Cross member under the middle of a heavy welded machine base; it leads the weight into two levelling screws.

- Datum: underside of the floor plate, on the base's centreline. The member lies against that plate, which is 1,556 mm wide.
- The base's side plates bring their load down about 785 mm to each side.
- Stiffening webs, separate pieces, stand in the member at 770 mm to each side.
- M24 levelling screws stand upright 845 mm to each side. Their nuts bear 117 mm below the datum, and welded bosses of 50 mm diameter sit round them on the upper side.
- Forklift pockets leave 526 mm free along the base.
- Load: 8.5 kN a screw when level, 17 kN on an uneven floor.
- Workshop floor. 40 a year.

The screws stand 60 mm outside the load, so the member must be stiff in bending at its ends and strong where each screw bears. A channel with its open side up does both: welded to the floor plate it becomes a box, and its back is the seat for the screws. I laser-cut it from 10 mm S235 and bend it on the heavy brake, 175 mm wide, 117 mm high and 1,760 mm long, with 12 mm inside radii.

At the side plate, 17 kN x 60 mm on 67,000 mm³ gives only 15 MPa. The seat is the hard spot. Its walls are 155 mm apart, so the back sees about 17 kN x 155 / 8 over some 110 mm of width, or 180 MPa against a yield of 235. That is why the plate is 10 mm. Beyond 800 mm from the middle the walls slope down to a 38 mm nose. The screw holes are 26 mm.

CAD program (FreeCAD, mm):

```python
"""Middle foot channel, open side up.

z = 0 is the underside of its back, 117 mm below the underside of the floor plate; y runs across the base from its centreline.
"""

import FreeCAD as App
import Part
from FreeCAD import Vector

SIDES = (-1, 1)  # near, far

CLEAR = {3: 3.4, 4: 4.5, 5: 5.5, 6: 6.6, 8: 9, 10: 11, 12: 13.5, 16: 17.5, 24: 26}
FOOT_T = 10
FOOT_R = 12
FOOT_H = 117
FOOT_NOSE = 38
MID_FOOT_W = 175
CHANNEL_L, CHANNEL_TOP_L, FOOT_Y = 1760, 1600, 845
LEVEL_D = 24


def rounded_block(width, z0, height, radius):
    """A block along the channel, its two long bottom edges rounded."""
    block = Part.makeBox(width, CHANNEL_L, height, Vector(-width / 2, -CHANNEL_L / 2, z0))
    edges = [
        e for e in block.Edges
        if abs(e.CenterOfMass.z - z0) < 1e-6 and abs(e.Length - CHANNEL_L) < 1e-6
    ]
    return block.makeFillet(radius, edges)


width = MID_FOOT_W

outside = rounded_block(width, 0, FOOT_H, FOOT_R + FOOT_T)
inside = rounded_block(width - 2 * FOOT_T, FOOT_T, FOOT_H, FOOT_R)
part = outside.cut(inside)

for s in SIDES:
    corner = Part.makePolygon([
        Vector(-width, s * CHANNEL_L / 2, FOOT_NOSE),
        Vector(-width, s * CHANNEL_TOP_L / 2, FOOT_H),
        Vector(-width, s * CHANNEL_L / 2, FOOT_H),
        Vector(-width, s * CHANNEL_L / 2, FOOT_NOSE),
    ])
    part = part.cut(Part.Face(corner).extrude(Vector(2 * width, 0, 0)))

for s in SIDES:
    part = part.cut(Part.makeCylinder(CLEAR[LEVEL_D] / 2, FOOT_T, Vector(0, s * FOOT_Y, 0)))

result = part.removeSplitter()
Part.show(result)
```
